Each of the two steered rear wheels on a glass lifting machine runs on a fixed 40 mm stub axle and needs something to keep it there. The wheel's hub is 92 mm in diameter, with sealed ball bearings 6208 inside, 40 mm in the bore and 80 mm outside. The stub ends 0.5 mm beyond the hub's outer face and has an M10 thread, 24 mm deep, on its axis. If one wheel takes all the side force in a turn, it pushes outward with about 4 kN. The part is the outermost thing on the wheel, close to the operator's feet, and it gets wet and scuffed. We need 300 a year.

A disc held by one M10 screw does the job. It seats on the end of the stub, not on the hub, so the 0.5 mm stays as end float and tightening the screw can't clamp the wheel.

An inner face that is flat right across isn't fit for the side force: once the wheel has moved out by 0.5 mm, the turning hub rubs on the fixed disc. At 4 kN, a friction of 0.2 and a radius of 43 mm, that wears the aluminium and drags at the one screw with about 34 N m. I therefore turn the inner face back by 2 mm everywhere outside a 48 mm circle, so that only the bearing's inner ring, which stands still, meets the disc. Check on the wheel that this ring lies no more than 1 mm below the hub's face. At 1 mm the end float grows to 1.5 mm, and the hub still clears the disc by 1 mm.

The disc is 110 mm across and covers the 92 mm hub by 9 mm all round. It is 30 mm thick in the middle. With a 45 mm screw, 15 mm of thread enters the stub, one and a half diameters, which is ample for 4 kN.

The outer edge has a 20 mm radius, so that it slides off a shoe or a hose. The face inside it stays flat for the screw's head, and the bore is 11 mm.

I turn it from aluminium 6061-T6 bar. Scuffs don't rust, so it needs no paint, and 300 a year don't pay for a pressing tool.

The model, in FreeCAD:

```python
"""Wheel cap."""

import math
import FreeCAD as App
import Part
from FreeCAD import Vector

CLEAR = {4: 4.5, 5: 5.5, 6: 6.6, 8: 9, 10: 11, 12: 13.5}  # clearance holes

WHEEL_CAP_H = 30
SEAT_D, RELIEF = 48, 2  # the seat meets only the bearing's inner ring; outside it the face keeps clear of the turning hub

# Half section in the XZ plane, with a round of radius 20 about (35, 10)
a = 20 * math.sqrt(0.5)
lower = Part.makePolygon([
    Vector(35, 0, WHEEL_CAP_H),
    Vector(CLEAR[10] / 2, 0, WHEEL_CAP_H),
    Vector(CLEAR[10] / 2, 0, 0),
    Vector(SEAT_D / 2, 0, 0),
    Vector(SEAT_D / 2, 0, RELIEF),
    Vector(55, 0, RELIEF),
    Vector(55, 0, 10),
])
arc = Part.Arc(Vector(55, 0, 10), Vector(35 + a, 0, 10 + a), Vector(35, 0, WHEEL_CAP_H)).toShape()
profile = Part.Face(Part.Wire(lower.Edges + [arc]))
cap = profile.revolve(Vector(0, 0, 0), Vector(0, 0, 1), 360)

result = cap
Part.show(result)
```
